- The hollow shaft that turns a robot's forearm about its own length. Hoses and cables pass through it, so 50 mm must stay free.
- Distances run back from the forearm's mating face.
- Forearm: 56 mm pilot bore, eight M6 screws on a 70 circle, a 4 mm dowel 35 mm from the axis.
- Front seal: runs on 90 mm, from 1 to 9.
- Crossed roller bearing, 80 bore: 14 to 30. It alone locates the shaft.
- Gear ring with shim, 80 bore: 30 to 78, with an 8 × 7 × 25 key centred at 56.
- M75 × 2 lock nut: 78 to 91.
- Tail bearing, 60 bore: 122 to 132. Rear seal on 60 mm: 137.5 to 145.5.
- Loads: 112 N m twist at peak, 260 N m bending at rest.
- Runs in oil.
- 300 a year.

The 50 mm passage and the bearings' bores leave a wall of 15 mm at the main bearing and only 5 mm at the tail. Strength isn't the problem: 260 N m on the 79.4/50 section in the main seat's undercut gives 260,000 / 41,400 = 6 MPa. What counts is that the seats run true and the seal tracks last. So it is turned from tempered 42CrMo4 hollow bar, and seats and tracks are ground.

The diameters step down from front to back: 90, 80, 75, 66 and 60 mm. Bearing, shim and gear ring slide on from behind, against the shoulder of the 90 mm head, and one lock nut clamps them all.

The head is 14 mm long. It serves as bearing shoulder and seal track, and its face takes the forearm's eight screws. A short spigot centres the forearm, and the dowel sets its angle. The tail's seat is 0.02 mm oversize, so that the inner ring sits tight.

Each bearing seat ends in an undercut at its shoulder, 2 mm wide and 0.3 mm deep, where the grinding wheel runs out. A wheel can't cut a sharp corner: it would leave a radius of about 0.5 mm there, and the tail ring's edge clears only 0.3, so the ring could stand off its shoulder. The undercuts leave 4.7 mm of wall at the tail, and 2.2 mm outside the ends of the forearm's screw holes.

CAD program (CadQuery, mm):

```python
"""J4 spindle. z runs forward along its axis; the forearm's mating face lies at z = 238."""

import math
import cadquery as cq

PITCH = {3: 0.5, 4: 0.7, 5: 0.8, 6: 1, 8: 1.25, 10: 1.5, 12: 1.75, 16: 2}
SHAFT_PRESS = 0.01
DOWEL_TIGHT, DOWEL_DEEP = 3.98, 7  # the hole that grips a 4 mm dowel
GEARBOX_FRONT = 237
J4_CAP_T = 13
ROOT_X = 238
ROOT_CIRCLE = 70
ROOT_PILOT = 56
PASSAGE = 50
KEY_8 = (8, 7, 25, 4)
J4_BEARING = (80, 120, 16)
J4_TAIL_BEARING = (60, 78, 10)
SEAL_60 = (60, 80, 8)


def broken(profile):
    """A half section (r, z) or (r, z, chamfer) with its chamfers drawn."""
    points = []
    for k, p in enumerate(profile):
        if len(p) == 2:
            points.append(p)
            continue
        for q in (profile[k - 1], profile[(k + 1) % len(profile)]):
            f = p[2] / math.dist(p[:2], q[:2])
            points.append((p[0] + (q[0] - p[0]) * f, p[1] + (q[1] - p[1]) * f))
    return points


def turned(points):
    return cq.Workplane("XZ").polyline(points).close().revolve(360, (0, 0, 0), (0, 1, 0))


def stepped(steps, point):
    """A drill of steps (d, depth) below z = 0, with a conical point."""
    profile, z = [(0, 0)], 0
    for d, depth in steps:
        profile += [(d / 2, z), (d / 2, -depth)]
        z = -depth
    return turned(profile + [(0, z - point)])


J4_BEARING_X = GEARBOX_FRONT - J4_CAP_T - J4_BEARING[2]
J4_GEAR_X, J4_KEY_X, J4_NUT, J4_TAIL_X = 160, 182, (75, 2, 98, 13), 106  # lock nut KM15: thread, pitch, outside, wide
J4_TAIL_SEAT = J4_TAIL_BEARING[0] + 2 * SHAFT_PRESS
J4_TAIL_STEP = J4_TAIL_X - 2
UNDERCUT_WIDE, UNDERCUT_DEEP = 2, 0.3  # the grinding wheel runs out here, so that the ring reaches its shoulder


def undercut(r, z):
    """The end of a seat whose shoulder lies at z."""
    return [(r, z - UNDERCUT_WIDE), (r - UNDERCUT_DEEP, z - UNDERCUT_WIDE), (r - UNDERCUT_DEEP, z)]


J4_SPINDLE = [
    (PASSAGE / 2, 91, 1.5),
    (SEAL_60[0] / 2, 91, 1.5),
    (SEAL_60[0] / 2, J4_TAIL_STEP),
    (J4_TAIL_SEAT / 2, J4_TAIL_STEP),
    *undercut(J4_TAIL_SEAT / 2, J4_TAIL_X + 10),
    (33, J4_TAIL_X + 10),
    (33, 144),
    (J4_NUT[0] / 2, 144, 1.5),
    (J4_NUT[0] / 2, J4_GEAR_X + 4),
    (40, J4_GEAR_X + 4, 1),
    *undercut(40, J4_BEARING_X + 16),
    (45, J4_BEARING_X + 16, 0.5),
    (45, ROOT_X, 1.5),
    (ROOT_PILOT / 2 - 0.02, ROOT_X),
    (ROOT_PILOT / 2 - 0.02, ROOT_X + 4, 0.5),
    (PASSAGE / 2, ROOT_X + 4, 1),
]

spindle = turned(broken(J4_SPINDLE))

# A key's seat in the shaft, on its +x side
wide, _, long, deep = KEY_8
keyseat = (
    cq.Workplane("YZ", origin=(J4_BEARING[0] / 2 - deep, 0, J4_KEY_X))
    .rect(wide, long)
    .extrude(2 * deep)
    .edges("|X")
    .fillet(wide / 2 - 0.01)
)
spindle = spindle.cut(keyseat)

# M6 threads, 13 deep, in the mating face
drill = 6 - PITCH[6]
tap = stepped([(6, 13), (drill, 13 + 3 * PITCH[6])], 0.3 * drill).val()
taps = (
    cq.Workplane("XY", origin=(0, 0, ROOT_X))
    .polarArray(ROOT_CIRCLE / 2, 22.5, 360, 8)
    .eachpoint(lambda loc: tap.moved(loc))
)
spindle = spindle.cut(taps)

# Reamed dowel hole
drill = round(DOWEL_TIGHT - 0.2, 1)
dowel = stepped([(DOWEL_TIGHT, DOWEL_DEEP), (drill, DOWEL_DEEP + 1)], 0.3 * drill)
spindle = spindle.cut(dowel.translate((ROOT_CIRCLE / 2, 0, ROOT_X)))

result = spindle
```
